Sits on top of a compression spring in a leg brace and passes its force to a steel bar, from whose ends two cords hang. All distances are from the spring's axis, in mm.

- Spring: 13 outside, 8.8 inside, up to 305 N. At its shortest, 51.6, another guide fills the lowest 20.
- A steel rod runs through the middle. It is plain and 4.5 in diameter, with an M5 thread at its upper end, over which the plunger is fitted.
- The bar lies crosswise. It is 10.4 wide and 2 thick with a 5.4 bore, and must tilt to even out the cords but not twist or slide off.
- Cord fittings, 3.6 in diameter, hang down at 8.9 either side.
- A flat nylon wall stands 7.4 in front, and the brace's back wall 7 behind. Adjusting the brace tries to turn the plunger with about 0.13 N·m, which must not twist the cords.
- Stroke up to 25 with the ankle's movement, for a million strides, unlubricated.
- 5,000 a year.

The plunger slides at every stride without grease, so it is moulded in acetal.

The bar rests on a ridge 3.2 mm wide and 1.5 mm high, and tilts over its edges. Round the bore the ridge keeps about 17 mm², which 305 N loads at 18 MPa while the bar lies level. Tilted, it bears on one edge, about 6 mm long without the bore, and at acetal's yield of about 65 MPa presses it flat over 0.8 mm. The edges round off in use, but the bar still tilts. Two cheeks, 1.2 mm thick, hold the bar sideways with 0.1 mm of play and stand as high as the bar.

A shoe 19 mm wide stops the plunger from turning. Its face runs 0.3 mm off the flat wall, so its ends touch after about 2° of turn. It lies in front of the cord fittings, and the 13 mm flange passes between them.

Below the flange a stem 8.5 mm in diameter enters the spring by 20 mm and keeps it from bowing. With the lower guide it leaves 11.6 mm free at the shortest length. The bore starts at 5.2 mm and widens toward the stem's end for draft.

The part in build123d (millimetres):

```python
"""Plunger, drawn upside down about the spring's axis: z = 0 is the top of its ridge, z runs down into the spring, and the flat wall in front lies toward -y.
The steel bar (the equaliser) rocks on the ridge, between two cheeks"""

import math
from build123d import *

AXIS_Y = -55.5  # the spring's axis, as placed in the brace
RIM_Y = -46.5  # the far face of the flat wall (the cover), toward the calf, as placed in the brace
COVER_T = 1.6
SEAT_Y = RIM_Y - COVER_T
CUP_D, CUP_FLANGE, CUP_STEM_D, CUP_STEM, CUP_BORE = 13, 3, 8.5, 20, 5.2
ROCKER_W, ROCKER_H, CHEEK_W, CHEEK_SPAN = 4, 1.5, 6, 13.2
PLUNGER_H = CUP_FLANGE + ROCKER_H
SHOE_W, SHOE_L, SHOE_PLAY = 19, 3, 0.3  # the plunger's shoe slides on the flat wall, and keeps it from turning when the brace is adjusted
SHOE_Y = SEAT_Y - SHOE_PLAY - SHOE_L / 2 - AXIS_Y
EQUALISER_T = 2
EQUALISER_W = 10.4


def tan(degrees):
    return math.tan(math.radians(degrees))


def prism(plane, points, start, end):
    """A polygon on the plane, extruded between two offsets."""
    face = Face(Wire.make_polygon([(*p, 0) for p in points]))
    return Solid.extrude(plane.offset(start) * face, plane.z_dir * (end - start))


def cup_section(foot):
    """Half section of a spring cup, from the height of its foot: the flange that the spring presses, and the stem that guides it."""
    face, top = foot + CUP_FLANGE, foot + CUP_FLANGE + CUP_STEM
    return [(0, foot), (CUP_D / 2 - 0.05, foot), (CUP_D / 2, face), (CUP_STEM_D / 2, face), (CUP_STEM_D / 2 - 0.2, top - 0.5), (CUP_STEM_D / 2 - 0.4, top), (0, top)]


def cup_bore():
    length = PLUNGER_H + CUP_STEM + 4
    return Solid.make_cone(CUP_BORE / 2 - 0.03, CUP_BORE / 2 - 0.03 + length * tan(0.55), length, Plane.XY.offset(-3))


def turned(*profile):
    """A round solid from its half section (radius, z)."""
    with BuildPart() as part:
        with BuildSketch(Plane.XZ):
            Polygon(*profile, align=None)
        revolve(axis=Axis.Z)
    return part.part


with BuildPart() as plunger:
    add(turned(*cup_section(ROCKER_H)))
    with BuildSketch(Plane.XY.offset(PLUNGER_H)):
        Rectangle(CHEEK_W, CHEEK_SPAN)
    extrude(amount=PLUNGER_H + EQUALISER_T, dir=(0, 0, -1), taper=0.8)
    with BuildSketch(Plane.XY.offset(PLUNGER_H)):
        with Locations((0, -SHOE_Y)):
            RectangleRounded(SHOE_W, SHOE_L, 1)
    extrude(amount=CUP_FLANGE, dir=(0, 0, -1), taper=0.8)
    for side in (1, -1):
        gap = [(0, -3), (0, 0), (ROCKER_W / 2 - 0.4, 0), (ROCKER_W / 2 + 0.4, ROCKER_H), (CHEEK_W, ROCKER_H), (CHEEK_W, -3)]
        add(prism(Plane.XZ, [(side * x, z) for x, z in gap], -EQUALISER_W / 2 - 0.1, EQUALISER_W / 2 + 0.1), mode=Mode.SUBTRACT)
    add(cup_bore(), mode=Mode.SUBTRACT)

result = plunger.part
```
